Dust and spray must stay out of a solenoid whose plunger moves in and out of its front. The flexible cover is closed at both ends; a vent would suck in water.

Datum: the front cover's collar, plunger out.
- Fixed end: a neck 30.4 mm across from 0 to 5.5 mm, then a lip of 31.6 mm to 7.5 mm. A 3.6 mm cable tie goes round it.
- Moving end: a 10 mm steel spacer from 65.8 to 76.4 mm, between a spring seat and an 18 mm washer that are clamped against it.
- The moving end travels 25.4 mm toward the datum.
- Inside are a 28.4 mm spring and its 31.6 mm seat.
- Resistance, with the plunger's friction, about 6 N.
- The engine pad may lie 27.5 mm from the axis.
- -40 to 120 °C. 20,000 a year.

Silicone stays soft from -40 to 120 °C, so a wall of 1.5 mm at the ends and 1 mm at the facets can fold with little force in the cold as well.

With no vent, the trapped air needs room when the moving end comes in. The body is a smooth barrel, 52 mm over four ridges, with facets up to 10 mm deep between them that can swell outward. A barrel of 46.8 mm, with facets of 4.7 mm and a 1.5 mm wall throughout, can't take up the air. The room inside it is about 1190 mm² in section, so 25.4 mm of travel displaces 30 cm³. Facets pushed out to the circle of the ridges add 320 mm² over the 33 mm that is left between neck and spring seat, or 10 cm³. The other 20 cm³ must stretch the wall and squeeze the air, and 6 N over 1190 mm² is only 5 kPa, enough for about 7 cm³. So it would miss the 6 N near the end of the travel. Tying the neck with the moving end part way in would not cure that: with the plunger out the facets would be sucked on to the spring, and silicone lets air through, so the boot would fill up again within weeks. The deeper facets lie close round the spring, so the room is 1120 mm² in section and the travel displaces 28 cm³. The wall measures 152 mm round the barrel, and opens without stretching to a circle with 1760 mm² inside it. That is 640 mm² more over the 33 mm, or 21 cm³. For the other 7 a 1 mm wall of 40 Shore A needs about 3.4 kPa, or 4 N. The 2 N that are left must cover the folding, the plunger's friction and the barrel's narrower ends, which this sum takes as full. There is only 0.8 mm between facets and spring with the plunger out, and less than 2 mm to the engine pad when they are swollen. From 8 mm behind the spring seat's edge the facets lie inside its 31.6 mm, so the air must lift them before the seat comes by. All this holds at 20 °C, if the neck is tied at that. At 120 °C the 53 cm³ of air inside have grown by a third, or 18 cm³, so stretch and squeeze must make up 25 instead of 7. That takes about 10 kPa, or 11 N, and swells the barrel to 56 mm, on to a pad that lies 27.5 mm from the axis. So the hot boot misses the 6 N, and whether the solenoid can spare 11 N there must be settled before the mould is cut. At -40 °C the air has shrunk by 11 cm³ and sucks the facets on to the spring. The first 8 mm of travel give back only 9, so the seat then rubs on them. How far the facets take up the air, at what force from -40 to 120 °C, and whether they rub on the spring, its seat or the pad, needs a test before the mould is cut.

The neck is 34 mm outside, so its wall is 1.8 mm, and inside it copies the cover's neck and lip. The tie squeezes it by 0.4 mm.

At the other end a sleeve of 9.4 mm bore grips the 10 mm spacer. It is 12.1 mm long and is clamped to 10.6, a 12% squeeze that seals both faces without crushing the rubber.

It is compression moulded between two halves over a core, and stretchy enough to be blown off that core.

The part in CadQuery (millimetres):

```python
"""Boot, unvented: the facets swell out as the plunger goes in, and take up most of the air."""

import math
import cadquery as cq

collar_end = 62
neck_d, neck_lip_d, neck_lip_at, neck_end = 30.4, 31.6, 67.5, 69.5
plunger_end = 127
spacer_d = 10
cup_t = 0.8
boot_rows = [(67.7, 17.4, 0), (70.5, 17.7, 0), (73, 20, 2.1), (76, 23.8, 6.5), (79, 25.7, 9.3), (82, 26, 10), (112, 26, 10), (115, 25.8, 9.3), (118, 25, 7.6), (121, 23.4, 5.2),
             (124, 21, 2.7), (127, 18.7, 1), (130, 15.9, 0), (131.5, 14.3, 0), (135.5, 13.3, 0), (139.3, 9.2, 0)]
boot_neck_d = 34
hollow, boot_step = 1, 2.8  # how far the facets spread toward the ridges, here as arcs round the spring; distance between sections
thinning = 0.05  # of the facets' depth: the wall goes from 1.5 at the ends to 1 where they are deepest
boot_wall, boot_sleeve_d, boot_nose_t = 1.5, 15, 3.8
nose_grip, nose_squeeze = 0.3, 0.6  # on the spacer and on the spring seat; with the washer's share the nose is squeezed 12%


def boot_size(station):
    """Ridge radius and facet depth of the boot at a station."""
    a, b = next(pair for pair in zip(boot_rows, boot_rows[1:]) if station <= pair[1][0] + 1e-6)
    f = (station - a[0]) / (b[0] - a[0])
    return a[1] + f * (b[1] - a[1]), a[2] + f * (b[2] - a[2])


def boot_body(first, last, wall=0.0):
    """A smooth four-ridged barrel between two stations; with a wall, the room inside it."""
    count, angles, sections = round((last - first) / boot_step), range(0, 360, 9), []
    for k in range(count + 1):
        station = first + (last - first) * k / count
        ridge, facet = boot_size(station)
        sunk = [math.sin(math.radians(2 * a - 90)) ** 2 for a in angles]
        radii = [ridge - facet * f * (1 + hollow * (1 - f)) for f in sunk]
        if wall:  # measured square to the surface, so that the ridges' steep flanks don't come out thin
            along = (boot_size(station + 1.5)[0] - boot_size(station - 1.5)[0]) / 3
            across = [4 * facet * (1 + hollow * (1 - 2 * f)) * math.sqrt(f * (1 - f)) / r for f, r in zip(sunk, radii)]
            radii = [r - (wall - thinning * facet) * math.hypot(1, along, slope) for r, slope in zip(radii, across)]
        points = [cq.Vector(r * math.cos(math.radians(a)), r * math.sin(math.radians(a)), station - collar_end) for a, r in zip(angles, radii)]
        spline = cq.Edge.makeSpline(points, periodic=True, parameters=list(range(len(points) + 1)))
        sections.append(cq.Wire.assembleEdges([spline]))
    return cq.Workplane(obj=cq.Solid.makeLoft(sections))


def boot_outside():
    neck = cq.Workplane("XY").circle(boot_neck_d / 2).extrude(neck_end - collar_end)
    return boot_body(boot_rows[0][0], boot_rows[-1][0]).union(neck)


def boot_inside():
    """The room in the boot: the neck's seat, the barrel, and the bore of the sleeve in its nose."""
    lip, mouth, nose = neck_lip_at - collar_end, neck_end - collar_end, boot_rows[-1][0] - collar_end
    seat = (
        cq.Workplane("XZ")
        .polyline([(0, 0), (neck_d / 2, 0), (neck_d / 2, lip), (neck_lip_d / 2, lip), (neck_lip_d / 2, mouth + 1), (0, mouth + 1)])
        .close()
        .revolve(360, (0, 0, 0), (0, 1, 0))
    )
    sleeve = (
        cq.Workplane("XY")
        .workplane(offset=plunger_end + cup_t - nose_squeeze - collar_end)
        .circle(boot_sleeve_d / 2)
        .extrude(nose)
    )
    bore = cq.Workplane("XY").circle(spacer_d / 2 - nose_grip).extrude(nose)
    return boot_body(neck_end, boot_rows[-1][0] - boot_nose_t, boot_wall).union(seat).cut(sleeve).union(bore)


result = boot_outside().cut(boot_inside())
```
